- Insulates a high-voltage pin in a coaxial feedthrough and closes the vacuum wall round it. 400 a year.
- Depths run inward from the air-side jack's mouth.
- Jack shell: 7.3 mm bore, ending at 13.2 mm. The plug's insulation reaches 10.7 mm deep and accepts a centre insulator up to 4.7 mm across.
- Pin: 2.3 mm socket from 3.6 mm, its fingers spreading 0.1 mm a side; 2.4 mm rod from 15.6 mm. Air surrounds both as far as the cap.
- Kovar ring on the shell's potential: 6.0 mm bore from 13.2 to 15.7 mm, then widening to 7.65 mm.
- Kovar cap on the pin's potential: 6.0 mm bore from 26.5 mm to its floor at 28 mm.
- Ring and cap joints: helium leak below 1e-9 mbar·l/s.
- 5 kV DC; at least 8 mm of surface path in air.
- 7 N along the pin, plus 1 bar.
- Bakes at 450 °C.

The part must insulate 5 kV, hold vacuum and survive 450 °C, so it is alumina, brazed to the Kovar ring and cap. It is pressed, turned green and fired.

The nose is 4.65 mm across, so 1% of firing error keeps it within 4.7 mm. It starts 0.5 mm ahead of the socket. The path to the shell is then 0.5 + 0.9 + 7.6 + 1.2 = 10.2 mm.

The 7 mm head has 0.15 mm a side in the shell and can stay as fired. 

The stem is ground to 5.88 mm, because firing error alone could use up the 0.06 mm that the coats leave for filler. Between ring and cap, 10.8 mm stays bare. 

The 2.8 mm bore clears the spread fingers by 0.15 mm a side. Along the stem it is metallised and joined to the cap, so the air round the rod bears no voltage. The ceramic wall there is 1.54 mm, or 5 / 1.54 = 3.2 kV/mm on average.

CAD program (build123d, mm):

```python
"""Seal insulator."""

from build123d import *

LAND_PLAY = 0.12  # at the ceramics' lands, where metallising and nickel take 0.06
EDGE = 0.2
JACK_L = 11.2
POCKET_DEPTH = 10.7
NOSE_D, NOSE_DEPTH, SOCKET_DEPTH = 4.65, 3.1, 3.6  # the nose is 4.7 at most as fired
SHELL_SEAT = 2  # the length of jack shell that its seat holds
SHELL_L = JACK_L + SHELL_SEAT
HEAD_D, INSULATOR_BORE = 7, 2.8  # as fired, the bore clears the spread fingers and the socket's weld
STEM_SEAT_D, STEM_END = 6, 28
STEM_D = STEM_SEAT_D - LAND_PLAY
SLIT_L = 8


def boss(d, start, end, mode=Mode.ADD):
    with Locations((0, 0, (start + end) / 2)):
        Cylinder(d / 2, end - start, mode=mode)


def bore(d, start, end):
    boss(d, start, end, Mode.SUBTRACT)


def rims(piece, *places):
    """The round edges at the given (diameter, z)."""
    return [edge for edge in piece.edges().filter_by(GeomType.CIRCLE) for d, z in places
            if abs(2 * edge.radius - d) + abs(edge.arc_center.Z - z) < 0.001]


def insulator_head():
    """The floor of the jack's pocket, and the nose, in which the socket's fingers have room to spread."""
    boss(NOSE_D, NOSE_DEPTH, POCKET_DEPTH)
    boss(HEAD_D, POCKET_DEPTH, SHELL_L)
    bore(INSULATOR_BORE, NOSE_DEPTH, SOCKET_DEPTH + SLIT_L)


with BuildPart() as insulator:
    insulator_head()
    boss(STEM_D, SHELL_L, STEM_END)
    bore(INSULATOR_BORE, NOSE_DEPTH, STEM_END)  # metallised along the stem, so the air round the rod bears no voltage
    chamfer(rims(insulator, (NOSE_D, NOSE_DEPTH), (STEM_D, STEM_END)), EDGE)

result = insulator.part
```
